Each rubber mount under a transformer core has a bolt that must be fully tightened without crushing the rubber. The part asked for here stands round that bolt and takes its force.

1. It stands on a steel deck with an 11 mm hole and carries a steel washer with an 11 mm bore.
2. The bolt is M10, tightened to 30 N m.
3. Between deck and washer lie a 10 mm rubber pad, a 4 mm steel flange and a rubber bush with an 8 mm shoulder, all at free height.
4. Pad and bush have 16.4 mm bores, which this part must enter freely.
5. The washer must stop when the rubber has been squeezed by 1.5 mm in all.
6. Indoor air, with some damp in storage. Yearly need: 8,000.

The length follows from the stack: 10 + 4 + 8 - 1.5 = 20.5 mm. A fitter can then tighten the nut hard, and the squeeze comes out the same at every mount.

At 30 N m an M10 bolt pulls with about 30/(0.2 x 0.010) = 15 kN. Drawn steel tube of 16 x 2.5 mm has a section of 106 mm², so it carries 141 MPa against a yield of 235 MPa. The same tube fits both neighbours: its 11 mm bore passes the bolt, and its outside leaves 0.4 mm in the rubber.

Sawing from stock tube leaves only the two end faces to make. Tumbling takes off the burrs, which would cut the rubber or hold the washer up. Zinc plating, 8 µm thick, protects against damp.

The part in OpenSCAD (millimetres):

```openscad
// Mount spacer. Stands between deck and washer, inside pad and bush: it takes the bolt's force and sets the squeeze of the rubber.

$fn = 96;

CLAMP_T = 4;
PAD_T = 10;
BUSH_T = 8;
SPACER_D = 16;  // each mount nut is drawn down on it to 30 N m: 15 kN, 140 MPa
SPACER_WALL = 2.5;
MOUNT_SQUEEZE = 1.5;  // of bush and pad together: at 60 Shore A 490 N, 0.9 MPa on the bush; the pads stay pressed up to 0.9 g fore and aft
SPACER_L = PAD_T + CLAMP_T + BUSH_T - MOUNT_SQUEEZE;
bore = SPACER_D - 2 * SPACER_WALL;
outside = SPACER_D;
thick = SPACER_L;

linear_extrude(thick)
    difference() {
        circle(d = outside);
        circle(d = bore);
    }
```
